Pupils plug the supply into the robot's back, but the back is a loose lid that must come off without wires. So the socket needs a stand of its own inside the body.

Take the chest's inner face and the floor's top as datums. The socket's axis runs fore and aft, 16 mm above the floor. The lid's outer face is 57.3 mm from the chest and the lid is 1 mm thick, with a 16 mm hole. The socket's face should lie 1 to 2 mm below the lid's outer face, so that an elbow plug seats.

The socket has a flange of 13.8 x 2 mm, and behind it an M12 neck with two flats 11 mm apart, 14 mm long, with a 14 mm nut.

Chest and floor are card and take glue. The floor is 1.2 mm thick, may be slotted, and has 2.8 mm of depth from its top. Keep within 25 mm of the axis on one side, and within 20.4 mm on the other, where the stand slides in past the loudspeaker's back. The plug pushes and pulls with 10 N. Thirty a year.

The chest is the only firm wall behind the plug, so the stand reaches right across the body to it. A push then runs straight down two card sides into the chest.

It is a tall hat, laser cut and folded from 1.2 mm card. Its height follows from the lid: 57.3 less 1 for the lid, 0.3 for play and 2 for the flange gives 54 mm. The socket's face ends 1.3 mm below the lid's outer face.

The hat is 24 mm wide and 32 mm long, which centres the socket 16 mm up when its edge stands on the floor. Feet of 8 mm are glued to the chest and end 20 mm from the axis, so they slide in past the loudspeaker with 0.4 mm to spare.

Glue alone would have to resist the pull, at the far end of a long stand. So each side also has a tab, 14 mm long, that goes 2.6 mm into a slot in the floor. The hole copies the neck's flats with 0.3 mm of play, and the socket can't turn as its nut is tightened.

The model, in build123d:

```python
"""Socket bridge.

The socket's axis is the z axis, and z = 0 is the hat's top, under the flange. The chest lies at z = -54 and the floor's top at y = 16, so y points down.
The places named below, from CHEST_IN to SOCKET_TAB_Y, are in the body's own axes: y toward the back, z up from its underside.
"""

from itertools import pairwise
from build123d import *

BOARD = 1.2
LIGHT_BOARD = 1  # of the back lid
TORSO_D = 62
ROLL = 5 * BOARD  # height of the floor's top; the floor is the upper ply of a double wall
CHEST_IN = -TORSO_D / 2 + BOARD  # y of the chest's inner face
SOCKET_Z = 22
LID_Y = TORSO_D / 2 - 3.5  # its outer face
LID_CATCH = 2.6
LID_PLAY = 0.3
SOCKET_Y = LID_Y - LIGHT_BOARD - LID_PLAY - 2  # the socket's face lies 1.3 under the lid's, so that an elbow plug seats
SOCKET_BRIDGE = (24, SOCKET_Y - CHEST_IN, 2 * (SOCKET_Z - ROLL), 8)
SOCKET_TAB_Y, SOCKET_TAB_L = 10, 14
JACK_NECK = 12
JACK_FLATS = 11
HALF = BOARD / 2


def creased(plane, *path, thick=BOARD, radius=None):
    """Section of a board whose middle runs along path and is rounded at each corner, as a crease or to that radius."""
    radius = radius or 1.5 * thick
    path = [Vector(p) for p in path]
    ways = [(b - a).normalized() for a, b in pairwise(path)]
    left = lambda way, distance: Vector(-way.Y, way.X) * distance
    with BuildSketch() as section:
        with BuildLine():
            for side in (thick / 2, -thick / 2):
                reached = path[0] + left(ways[0], side)
                for corner, (before, after) in zip(path[1:], pairwise(ways)):
                    run = radius * (after - before).length / (after + before).length
                    start, end = corner - before * run + left(before, side), corner + after * run + left(after, side)
                    Line(reached, start)
                    TangentArc(start, end, tangent=before)
                    reached = end
                Line(reached, path[-1] + left(ways[-1], side))
            for end in (0, -1):
                Line(path[end] + left(ways[end], thick / 2), path[end] - left(ways[end], thick / 2))
        make_face()
    return plane * section.sketch


def both_sides(*half):
    """A path that is symmetric about its second axis, from its half on the plus side."""
    return [*((-u, v) for u, v in reversed(half)), *half]


def bridge(wide, high, long, foot):
    """A hat of board whose top is z = 0 and whose feet lie on z = -high."""
    with BuildPart() as hat:
        path = both_sides((wide / 2 - HALF, -HALF), (wide / 2 - HALF, HALF - high), (wide / 2 + foot, HALF - high))
        extrude(creased(Plane.XZ, *path), amount=long / 2, both=True)
    return hat.part


def jack_section(play=0):
    with BuildSketch() as section:
        Circle((JACK_NECK + play) / 2)
        Rectangle(2 * JACK_NECK, JACK_FLATS + play, mode=Mode.INTERSECT)  # two flats keep it from turning
    return section.sketch


# Stands against the chest with two tabs in the floor, and takes the push and pull of the supply plug
with BuildPart() as part:
    add(bridge(*SOCKET_BRIDGE))
    with Locations((0, SOCKET_BRIDGE[2] / 2, SOCKET_TAB_Y - SOCKET_Y)):
        with GridLocations(SOCKET_BRIDGE[0] - BOARD, 0, 2, 1):
            Box(BOARD, 2 * LID_CATCH, SOCKET_TAB_L)
    chamfer(part.edges().group_by(Axis.Y)[-1].filter_by(Axis.X), 1)
    extrude(jack_section(0.3), amount=-BOARD, mode=Mode.SUBTRACT)

result = part.part
```
